At the foot of a robot arm, two bulkhead connectors and an earth socket need a plate to sit on. The plate lies in a recess of 88 × 74 mm with R11 corners, 5 mm deep, on a foam gasket that is 1 mm thick when clamped. Measured from the recess's centre, six M3 screws hold it at (0, ±32.5) and (±39, ±20).

Each connector has a flange of about 28 × 40 mm, an insert 21 mm square that passes through, and two M3 screws from behind, 30 mm apart. The earth socket has an M8 thread and a 13 mm nut. Everything behind the plate must pass a window of 68 × 56 mm. People pull plugs and work latches here, and it gets splashed. 200 a year.

A flat part with many openings suits laser cutting. Stainless 304, 2 mm thick, stands up to splashes and latching forces; it is tumbled and blackened.

The outline is 87 × 73 mm with R10.5 corners, which leaves 0.5 mm all round. On its 1 mm gasket the plate's face lies 2 mm below the rim of the recess.

The connectors stand diagonally, at (-18, 9) and (18, -9). Side by side their flanges keep 8 mm apart, and the raised left one leaves room below it for the earth socket at (-18, -21). Both inserts stay inside the window, as the furthest edge is 28.5 mm from the centre against 34. The earth nut must be left with a flat toward the window's lower edge, which is then 0.5 mm away.

Cut-outs are 21.5 mm square, the earth hole is Ø8.5, and all M3 holes are Ø3.4.

The model, in CadQuery:

```python
"""Connector plate."""

import cadquery as cq

CLEARANCE = {2.5: 2.9, 3: 3.4, 4: 4.5, 5: 5.5, 8: 9}
PLATE_PLAY = 0.5
PANEL_SIZE = (88, 74)
PANEL_R = 11
PANEL_T = 2
PANEL_SCREWS = [(0, 32.5), (0, -32.5), (39, 20), (39, -20), (-39, 20), (-39, -20)]
SOCKETS, SOCKET_CUTOUT, SOCKET_HOLES = [(-18, 9), (18, -9)], 21, [(0, 15), (0, -15)]  # Han 3A bulkhead housings
EARTH_AT = (-18, -21)
EARTH_M = 8
SOCKET_SCREWS = [(x + u, y + v) for x, y in SOCKETS for u, v in SOCKET_HOLES]
PLATE_SIZE = [size - 2 * PLATE_PLAY for size in PANEL_SIZE]

cutouts = (
    cq.Workplane("XY")
    .pushPoints(SOCKETS)
    .rect(SOCKET_CUTOUT + 0.5, SOCKET_CUTOUT + 0.5)
    .extrude(PANEL_T)
    .edges("|Z")
    .fillet(2)
)

plate = (
    cq.Workplane("XY")
    .box(*PLATE_SIZE, PANEL_T, centered=(True, True, False))
    .edges("|Z")
    .fillet(PANEL_R - PLATE_PLAY)
    .cut(cutouts)
    .faces(">Z")
    .workplane(origin=(0, 0, 0))
    .pushPoints(PANEL_SCREWS + SOCKET_SCREWS)
    .hole(CLEARANCE[3])
    .pushPoints([EARTH_AT])
    .hole(EARTH_M + 0.5)
)

result = plate
```
